This piece locks a surge protector's base onto a 35 mm rail with 1 mm lips; fixed hooks hold the other lip. Distances run outward from the rail recess's centre, heights from the rail's face, minus toward the wall.

- Snap over the lip at a push, and keep the base from sliding.
- A screwdriver from the front draws it back, clear of the recess edge at 17.7 mm.
- Guides: 11.7 mm apart, with ledges under its edges at -3.75 mm. The ceiling is at 0, and at +2.4 mm beyond a step at 28.1 mm.
- End wall: 43.5 to 45 mm, open 13.1 mm wide below -0.2 mm.
- Coil spring on that wall: 3 mm across, axis at +0.75 mm, 8 N at 14 mm long.
- Stop post: 5.4 mm wide, 2.4 mm along the slide, at 22.7 mm, reaching -2.1 mm.
- -40 to +70 °C; 100,000 a year.

The latch has to slide freely, catch by itself and come back under a screwdriver. Acetal slides well on moulded guides, and injection moulding forms the ramps, spring box and pockets in one piece.

- **Nose.** It reaches 2.1 mm past the recess edge. A ramp underneath lets the rail push it aside. Behind the lip, a 45° slope bears on the lip's edge, so the spring wedges the rail against the far side and takes up the slack.
- **Travel.** A pocket round the post allows 2.7 mm, which brings the nose 0.6 mm clear of the edge.
- **Guiding.** The 11.4 mm body has 0.15 mm of play a side. Two low runners leave 0.1 mm under the ceiling.
- **Spring box.** Its channel is 3.4 mm wide, and its end rests on the step when the latch is home.
- **Loop.** Outside the end wall, a pocket with a 1.2 mm rim takes the screwdriver's tip.
- **Coring.** A recess from below leaves 1.4 mm under the spring, which avoids a thick lump.

CAD program (OpenSCAD, mm):

```openscad
// Rail latch. y = 0 is the rail recess's centre, and outward is -y.
// The rail's face is at z = 5 (RAIL_Z), so a height from that face is z - 5; the wall lies toward -z.

$fn = 96;

DRAFT = 0.55;
FIT = 0.1;
SLIDE = 0.15;
PLAY = 0.2;
LEAN = tan(DRAFT);
LENGTH = 90;
WALL = 1.4;
BAY_FLOOR = 18.5;
RAIL_Z = 5;
RAIL_HALF = 17.7;
RAIL_SLOT = 1.3;
TROUGH = [65, 53];
DECK_UNDER = 7.4;
STEP_Y = TROUGH[1] / 2 + 1.6;
LATCH_W = 11.4;
LATCH_Z = 1.45;
LATCH_T = 2.8;
LATCH_TRAVEL = 2.7;
LOOP_TIP = -50;
LOOP_W = 6.4;
LOOP_R = 4.4;
LOOP_RIM = 1.2;
LOOP_FLOOR = 0.9;
RUNNER_X = [3.1, 4.3];
NOSE = 2.1;
NOSE_RAMP = 2.3;
NOSE_LAND = 0.4;
NOSE_FLAT = 0.8;
STOP = [5.6, 2.6];
STOP_Y = -22.7;
STOP_TIP = 2.9;
SPRING_OUTER = 3;
SPRING_FITTED_LENGTH = 14;
END_INSIDE = -LENGTH / 2 + WALL + DECK_UNDER * LEAN;
WEB = 1.2;

eps = 0.01;

top = LATCH_Z + LATCH_T;
nose = NOSE - RAIL_HALF;
seat = END_INSIDE + SPRING_FITTED_LENGTH;
channel = SPRING_OUTER / 2 + PLAY;
lip = RAIL_Z - RAIL_SLOT;
post = STOP[1] / 2 - (BAY_FLOOR - WALL - top) * LEAN;

// A rectangle, from edge to edge.
module span(u0, u1, v0, v1) {
    translate([u0, v0]) square([u1 - u0, v1 - v0]);
}

module plan() {
    // the loop's sides taper to its rounded tip
    turn = atan2(END_INSIDE - LOOP_TIP, (LATCH_W - LOOP_W) / 2);
    corner_x = LOOP_W / 2 - LOOP_R * tan(turn / 2);
    hull() {
        span(-LATCH_W / 2, LATCH_W / 2, END_INSIDE, nose);
        for (x = [-corner_x, corner_x])
            translate([x, LOOP_TIP + LOOP_R]) circle(LOOP_R);
    }
}

module loop_pocket() {
    translate([0, 0, LATCH_Z + LOOP_FLOOR])
        linear_extrude(LATCH_T - LOOP_FLOOR + eps)
            difference() {
                offset(delta = -LOOP_RIM) plan();
                span(-LATCH_W, LATCH_W, END_INSIDE + 1.5, 0);
            }
}

module runners() {
    translate([0, 0, top - eps])
        linear_extrude(RAIL_Z - FIT - top + eps)
            for (side = [0, 1])
                mirror([side, 0])
                    span(RUNNER_X[0], RUNNER_X[1], END_INSIDE + LATCH_TRAVEL + 1, nose);
}

// the nose has a lead-in below, a flat behind the rail's lip, and a slope that the spring wedges against it
module nose_cut() {
    rotate([90, 0, 90])
        linear_extrude(2 * LATCH_W, center = true) {
            polygon([
                [nose + eps, RAIL_Z],
                [nose + eps, lip],
                [nose - NOSE_FLAT, lip],
                [nose - NOSE_FLAT - RAIL_SLOT, RAIL_Z]
            ]);
            polygon([
                [nose, lip - NOSE_LAND],
                [nose + eps, lip - NOSE_LAND],
                [nose + eps, LATCH_Z - eps],
                [nose - NOSE_RAMP, LATCH_Z - eps],
                [nose - NOSE_RAMP, LATCH_Z]
            ]);
        }
}

// spring box, which rests against the body's step
module spring_box() {
    translate([0, 0, top - eps])
        linear_extrude(SPRING_OUTER + eps)
            difference() {
                span(-channel - WEB, channel + WEB, END_INSIDE + LATCH_TRAVEL + 0.7, -STEP_Y);
                span(-channel, channel, END_INSIDE, seat);
            }
}

// the cover's post stands in this pocket and ends the pull
module stop_pocket() {
    floor_z = STOP_TIP - 2 * SLIDE;
    translate([0, 0, floor_z])
        linear_extrude(top - floor_z + eps)
            span(-STOP[0] / 2 - PLAY, STOP[0] / 2 + PLAY,
                 STOP_Y - post - 0.6, STOP_Y + post + LATCH_TRAVEL);
}

module core() {
    translate([0, 0, LATCH_Z - eps])
        linear_extrude(LATCH_T - WALL + eps)
            span(2 - LATCH_W / 2, LATCH_W / 2 - 2, END_INSIDE + 3, STOP_Y - STOP[1] - 1);
}

module latch() {
    difference() {
        union() {
            translate([0, 0, LATCH_Z]) linear_extrude(LATCH_T) plan();
            runners();
            spring_box();
        }
        loop_pocket();  // the loop takes a screwdriver's tip
        nose_cut();
        stop_pocket();
        core();  // cored from below
    }
}

latch();
```
